A satellite's battery has 22 cells in two rows, 264 mm long and 120 mm across, standing on a deck. This wall closes one long side. It stops the cells from moving sideways and keeps their cans apart from the steel tie rods outside.

Heights are from the deck, lengths from the pack's middle. Cells reach 126 mm. Their side is 60 mm from the centreline; the tie rods' nearest surface is at 73.2 mm.

Two aluminium end plates, 12.7 mm thick, have inner faces at 136 mm. One slides 3 mm either way during assembly. Each has an upright slot for the wall, 12.4 mm wide and straight for 32 mm, centred at 65 mm. The 4.76 mm deck has two slots, 46.8 × 12.4 mm, centred at 70 mm each way. All these slots lie 66.2 mm from the centreline.

At 20 g all the cells, 10.3 kg, press on one wall with 2,030 N. Dry nitrogen, 0 to 40 °C. 32 a year.

The wall must insulate and carry 2,030 N, so I take phenolic laminate, routed from sheet. Between the end plates it is a beam 272 mm long and 120 mm high. At 12 mm thick the stress is 2,030 × 272 / 8 / 2,880 = 24 MPa. At 6 mm it would be four times that, near the strength of the laminate. Between cells and tie rods, 12 mm leaves about 1 mm.

Tenons carry the load without screws. One at each end, 32 mm high and centred at 65 mm, passes right through its end plate, close to the height of the cells' centre. Two feet, 40 mm wide, stand in the deck to its full depth.

A round cutter leaves 3.2 mm radii in the inner corners, and the deck's slots are long enough for them. The end shoulders stop at 129.8 mm. With the radius that reaches 133 mm, which leaves the sliding plate its 3 mm inward.

The part in FreeCAD (millimetres):

```python
"""Side wall. x along the pack, y up from the deck; its shoulders leave the end plate room to slide."""

import FreeCAD as App
import Part
from FreeCAD import Vector

PLATE = 4.76
CELL = (24, 60, 125)
CELLS_IN_ROW = 11
SPONGE_SET = 4
END_SLIDE = 3
PACK_HALF = CELL[0] * CELLS_IN_ROW / 2 + SPONGE_SET
SIDE_T = 12
SIDE_H = 120
SIDE_CORNER = 3.2
TENON_H, TENON_Z, FOOT_TENON_L, FOOT_TENON_X = 32, 65, 40, 70  # each wall passes through both end plates and stands in the deck
END_T = 12.7

shoulder = PACK_HALF - END_SLIDE - SIDE_CORNER
tenon_half = PACK_HALF + END_T

side = Part.makeBox(2 * shoulder, SIDE_H, SIDE_T, Vector(-shoulder, 0, -SIDE_T / 2))
tenons = [Part.makeBox(2 * tenon_half, TENON_H, SIDE_T, Vector(-tenon_half, TENON_Z - TENON_H / 2, -SIDE_T / 2))]
for x in (-FOOT_TENON_X, FOOT_TENON_X):
    tenons.append(Part.makeBox(FOOT_TENON_L, 2 * PLATE, SIDE_T, Vector(x - FOOT_TENON_L / 2, -PLATE, -SIDE_T / 2)))
side = side.multiFuse(tenons).removeSplitter()

# inner corners at the roots of the tenons, along the wall's thickness
corners = []
for e in side.Edges:
    c = e.CenterOfMass
    if abs(c.z) > 0.01:
        continue
    at_shoulder = abs(c.x) < shoulder + 0.01 and 1 < c.y < SIDE_H - 1
    at_foot = abs(c.x) < shoulder - 1 and abs(c.y) < 0.01
    if at_shoulder or at_foot:
        corners.append(e)
side = side.makeFillet(SIDE_CORNER, corners)

result = side
Part.show(result)
```
